A pipette's white ABS handle has a finger hook with a hollow top. We need the blue inlay that closes it, 50,000 a year.

Datum: handle axis, x forward, z up from the handle's lower end; mm.

- Recess in plan: nose of R6.25 centred at x = 26.8, flanks tangent to it and to R9.95 about the axis, rear edge R13.55 about the axis, the two rear corners rounded R1.
- The recess has a rim 0.6 below the hook's top. In side view that top is an arc of R14.6 about x = 22.2, z = 111, then falls 8° toward the handle.
- At x = 22.2 a 3.4 hole rises from the finger's arch (z = 119.9) to a ledge at z = 120.8. Above the ledge, up to the hollow's floor at z = 122.7, it is open on the left side only (looking forward), up to 0.45 past its centre.
- Goes on last, from above, by hand, with nothing visible holding it.
- Fingers knock it daily; it is wiped with ethanol.

Fitting by hand with nothing visible means a snap, and the hole with its ledge is the place for one. A leg 2.2 mm wide and 0.8 mm thick hangs from the underside. Its barb hooks 0.6 mm under the ledge.

The leg has only about 4.2 mm to bend in. The strain is 3 x 0.8 x 0.6 / (2 x 4.2²) = 4%. Polypropylene takes that once without harm; a stiffer plastic such as ABS could crack. The leg flares at its root, where the bending is greatest, and ends just short of the finger's arch.

The plate is 1.7 mm thick and follows the hook's curve. It sits 0.6 mm deep on the rim and stands 1.1 mm proud, with 0.05 mm of play round the edge. It is injection moulded, parted along the curved top, with one slide between the barb and the plate.

The part in OpenSCAD (millimetres):

```openscad
// Hook cover. Here x points backward, so the hook lies at negative x; y points to the right, looking forward.

$fn = 180;

SEAT_PLAY = 0.05;  // a side, where a moulding is only located
BACK_X = 20;
TOP_TILT = 8;
HOOK_X = -22.2;
CROWN_Z = 111;
CROWN_R = 14.6;
FINGER_Z = 107.6;
FINGER_R = 12.3;
INLAY_PLAN = [9.9, -26.8, 6.2];
INLAY_ROOT_R = 13.6;
INLAY_SUNK = 0.6;
INLAY_PROUD = 1.1;
HOOK_LEG_W = 2.2;
HOOK_LEG_T = 0.8;
HOOK_BARB = 0.6;
HOOK_CATCH_Z = 120.8;

// A circle on the axis and a smaller one at x, joined by their tangents.
module egg(r, x, small_r) {
    hull() {
        circle(r);
        translate([x, 0]) circle(small_r);
    }
}

// All that lies under the top of handle and hook, raised by lift.
module crown(lift = 0) {
    r = CROWN_R + lift;
    far = 2 * BACK_X;
    top = [HOOK_X + r * sin(TOP_TILT), CROWN_Z + r * cos(TOP_TILT)];
    steps = 60;
    arc = [for (i = [0 : steps])
        let (a = 180 - (90 + TOP_TILT) * i / steps)
        [HOOK_X + r * cos(a), CROWN_Z + r * sin(a)]];
    rotate([90, 0, 0])
        linear_extrude(2 * far, center = true)
            polygon(concat(arc, [
                [far, top[1] - (far - top[0]) * tan(TOP_TILT)],
                [far, 0],
                [HOOK_X - r, 0]
            ]));
}

module inlay_plan() {
    offset(r = 1) offset(delta = -1)
        difference() {
            egg(INLAY_PLAN[0], INLAY_PLAN[1], INLAY_PLAN[2]);
            circle(INLAY_ROOT_R);
        }
}

module snap_leg() {
    tip = FINGER_Z + FINGER_R + 0.05;
    barb = HOOK_LEG_T / 2 + 0.05 + HOOK_BARB;
    t = HOOK_LEG_T / 2;
    root = CROWN_Z + CROWN_R;
    catch = HOOK_CATCH_Z - SEAT_PLAY;
    translate([HOOK_X, 0, 0])
        rotate([90, 0, 90])
            linear_extrude(HOOK_LEG_W, center = true)
                polygon([
                    [-t - 0.6, root], [-t, root - 1.1], [-t, tip], [t, tip],
                    [barb, catch - 0.15], [barb, catch], [t, catch],
                    [t, root - 1.1], [t + 0.6, root]
                ]);
}

module cover() {
    difference() {
        intersection() {
            translate([0, 0, CROWN_Z])
                linear_extrude(2 * CROWN_R) inlay_plan();
            crown(INLAY_PROUD);
        }
        crown(-INLAY_SUNK);
    }
    snap_leg();
}

cover();
```
